Join a small servo motor to the long rod that drives a robot's last axis. Distances run from the motor's flange face, along the common axis.

The motor shaft is 14 mm in diameter and ends at 30 mm. Its key is 5 mm wide, lies between 8 and 24 mm, and stands 2 mm above the shaft. The rod is 10 mm in diameter, begins at 30 mm and has a reamed 3 mm cross hole at 41 mm.

The joint turns inside a pulley bored to 26 mm, which runs at another speed, so nothing may touch it. Lengthwise there is room from 3 to 53 mm.

Peak torque is 3.5 N m, reversing, at up to 2,500 rpm. Play would show at the tool. The space is dry and closed. We build 1,500 robots a year with one of these each.

With only 26 mm of bore around it, a flexible coupling does not fit easily, and it would add wind-up. I make a rigid sleeve, turned from C45, 24 mm across. That leaves 1 mm all round inside the pulley. It runs from 6 to 50 mm.

The motor end is bored to 14 mm for 24 mm and has a 5 mm keyway. The bore steps down to 10 mm where the shaft ends, so the keyway is blind. It runs out into a groove 5 mm wide and 19.8 mm across, where the slotting tool can drop its chips. The wall there is still 2.1 mm. The keyway's width must be cut to P9, the tight fit: an h9 key then has at most 0.018 mm of play as the torque reverses, where the usual JS9 would leave up to 0.045 mm.

The rod end is held by a 3 mm pin through a reamed cross hole, which leaves no play. At 3.5 N m each side of the rod puts 3.5 / 0.010 = 350 N on the pin, or 50 MPa in shear.

The part in CadQuery (millimetres):

```python
"""Coupling. z runs along the common axis from the motor toward the rod; the motor's flange face lies at z = -152."""

import cadquery as cq

LEAD_IN = 0.5  # chamfer at the mouth of a seat and on the end of a spigot
SHAFT = 14
KEY_WIDTH, KEY_HIGH, KEY_SUNK = 5, 5, 3  # DIN 6885 A
KEYWAY_TOP = SHAFT / 2 - KEY_SUNK + KEY_HIGH + 0.2
MOUTH, FLOOR, END = -146, -122, -102
COUPLING_PIN = -111

coupling = (
    cq.Workplane("XY", origin=(0, 0, MOUTH))
    .circle(24 / 2)
    .circle(10 / 2)
    .extrude(END - MOUTH)
)
seat = cq.Workplane("XY", origin=(0, 0, MOUTH)).circle(SHAFT / 2).extrude(FLOOR - MOUTH)
coupling = coupling.cut(seat).faces("<Z or >Z").edges().chamfer(LEAD_IN)

# The groove that a blind keyway ends in
chip_room = (
    cq.Workplane("XY", origin=(0, 0, FLOOR - 5.5))
    .circle(KEYWAY_TOP + 0.7)
    .extrude(5)
)
keyway = (
    cq.Workplane("XY", origin=(0, 0, MOUTH))
    .box(KEYWAY_TOP, KEY_WIDTH, FLOOR - 4.5 - MOUTH, centered=(False, True, False))
)
cross_pin = (
    cq.Workplane("XZ", origin=(0, 0, COUPLING_PIN))
    .circle(3 / 2)
    .extrude(13, both=True)
)

result = coupling.cut(chip_room).cut(keyway).cut(cross_pin)
```
